Each of a drone's two satellite antennas needs a cover that keeps rain and water jets off and lets the signal through from the whole sky, 1,000 covers a year. The antenna is 34 mm across and reaches 28 mm above a ring-shaped ledge, 42.4 to 45.6 mm in diameter, on which the cover stands inside a wall 4 mm high. It lives outdoors in sun and wet from -20 to 50 °C, and people will grip it when they screw the antenna off.

Metal or carbon would block the signal, and sunlight rules out many plastics. ASA passes the one and stands the other, and it moulds well.

The dome is a plain cup, 45 mm across at the foot and 37 mm high, with a wall of 1.6 mm at the top and 1.7 mm at the side. It narrows to 41 mm at the top, which gives the mould some 3° of draft, and its top edge is rounded at 4 mm. The antenna keeps at least 2 mm of air at the side and 7 mm above, so a hand's squeeze won't press on it.

The foot leaves 0.3 mm all round inside the ledge's wall. That gap takes the glue, which both holds and seals the dome; screws would need holes in the one surface that has to keep water out. The gate sits on the foot's rim, where the wall hides it.

The model, in FreeCAD:

```python
"""Antenna dome."""

import math
import FreeCAD as App
import Part
from FreeCAD import Vector

WALL = 1.6  # moulded shells
DOME_D = (45, 41)
DOME_H = 39


def dome_form(wall=0):
    bottom = Vector(0, 0, -wall)
    rim = Vector(DOME_D[0] / 2 - wall, 0, -wall)
    corner = Vector(DOME_D[1] / 2 - wall, 0, DOME_H - 2 - wall)
    top = Vector(0, 0, DOME_H - 2 - wall)
    r = 4 - wall

    # rounded corner between the side and the top
    a = (rim - corner).normalize()
    b = (top - corner).normalize()
    half = a.getAngle(b) / 2
    start = corner + a * (r / math.tan(half))
    middle = corner + (a + b).normalize() * (r / math.sin(half) - r)
    end = corner + b * (r / math.tan(half))

    profile = Part.Wire([
        Part.LineSegment(bottom, rim).toShape(),
        Part.LineSegment(rim, start).toShape(),
        Part.Arc(start, middle, end).toShape(),
        Part.LineSegment(end, top).toShape(),
        Part.LineSegment(top, bottom).toShape(),
    ])
    return Part.Face(profile).revolve(Vector(0, 0, 0), Vector(0, 0, 1), 360)


dome = dome_form().cut(dome_form(WALL))

result = dome
Part.show(result)
```
